Under the turning tip of a fruit press's screw, this pad takes 3 kN of thrust, at worst 4.5 kN, at hand speed and among juice and edible oil. The stainless tip is 14 mm across, crowned to 8 mm radius, and has a 4 mm centre hole; it must stand 2 mm above the flat floor of a stainless socket with a 15 mm bore, and the socket rocks 5 degrees about the crown. Screws that cross the socket leave 7.7 mm of height above the floor, the pad must stay in place when the tip is drawn out for washing, and the yearly need is 10,000.

Steel on steel would scuff here once the oil is washed out, so the pad is food-grade acetal, which slides well when wet.

On a flat pad the crown would stand on the edge of its centre hole and cut in. I dish the pad to the same 8 mm radius, 4 mm deep. The mouth is 13.9 mm across, and a 4 mm flat at the bottom keeps the hole's edge off the plastic while the plate is level. The bearing area is then 138 mm² seen from above: 22 MPa at 3 kN and 33 MPa at 4.5 kN, about half of what acetal yields at. The matching radius also lets the socket rock.

The pad is 15.1 mm across, 0.1 mm over the bore, so it stays put without glue. A 0.5 mm chamfer leads it in. At 6 mm high it clears the cross screws by 1.7 mm. It is turned, dished and parted from bar in one set-up.

The model, in CadQuery:

```python
"""Thrust pad."""

import cadquery as cq

CROWN_R = 8
CENTRE_D = 4
SOCKET_BORE = 15
PAD_T, PAD_DISH, PAD_TIGHT = 2, 4, 0.1  # food-grade acetal, pressed in and dished to the crown
EDGE = 0.5  # broken edges
PAD_D, PAD_H = SOCKET_BORE + PAD_TIGHT, PAD_T + PAD_DISH
UP = (True, True, False)

dish = cq.Workplane("XY", origin=(0, 0, PAD_T)).sphere(CROWN_R, centered=UP)
centre = cq.Workplane("XY", origin=(0, 0, PAD_T)).cylinder(PAD_DISH, CENTRE_D / 2, centered=UP)

pad = (
    cq.Workplane("XY")
    .cylinder(PAD_H, PAD_D / 2, centered=UP)
    .faces("<Z")
    .edges()
    .chamfer(EDGE)
    .cut(dish)
    .cut(centre)
)

result = pad
```
